Paint would collect and harden in the space between a tube connector and the bottom of its port. Fill that space with a ring.

Datum: the port's flat floor. The port is 8.6 mm in diameter, and its 1/8 pipe thread, 9.73 mm across, begins 1.4 mm from the floor. In the floor is a conical well with a 6.8 mm mouth, where the paint flows on. The connector's end face stands nominally 2.8 mm from the floor; it has a 4 mm bore and is about 8.5 mm across. Its taper thread does the sealing and decides where it stops, so it may come somewhat closer. The ring must yield then, and not hold the connector off its thread.

The paint is solvent-borne at 0.6 MPa, with ketone thinners. One ring for each connector, 1,200 a year.

A filler that must yield under a taper thread wants a soft material, and the thinners rule out most rubbers. PTFE meets both needs, and turning it from rod requires no mould.

The ring is 2.8 mm long, the nominal gap, and 8.4 mm across, so it drops past the thread with 0.1 mm a side to spare in the port. Its 5.4 mm bore is wider than the connector's 4 mm and does not throttle the paint.

Both ends of the bore are countersunk 0.7 mm deep to 6.8 mm. At the floor this matches the mouth of the well, so no ledge overhangs the flow. The countersinks also give the PTFE somewhere to go. Together with the clearance outside they hold about 16 mm³, and the ring's section is 32 mm². The connector can therefore come about 0.5 mm closer before the bore has to narrow. Identical ends mean that it cannot be fitted the wrong way round.

The model, in CadQuery:

```python
"""Gasket."""

import cadquery as cq

PORT_D = 8.6
PORT_DEPTH = 8.8
PIPE_ENGAGED = 6
PAINT_WELL_D = 6.8  # mouth of the conical well in the port's floor
GASKET_D, GASKET_BORE, GASKET_L = PORT_D - 0.2, 5.4, PORT_DEPTH - PIPE_ENGAGED
GASKET_SINK = (PAINT_WELL_D - GASKET_BORE) / 2

gasket = (
    cq.Workplane("YZ")
    .circle(GASKET_D / 2)
    .circle(GASKET_BORE / 2)
    .extrude(GASKET_L)
    .edges(cq.selectors.RadiusNthSelector(0))
    .chamfer(GASKET_SINK)
)

result = gasket
```
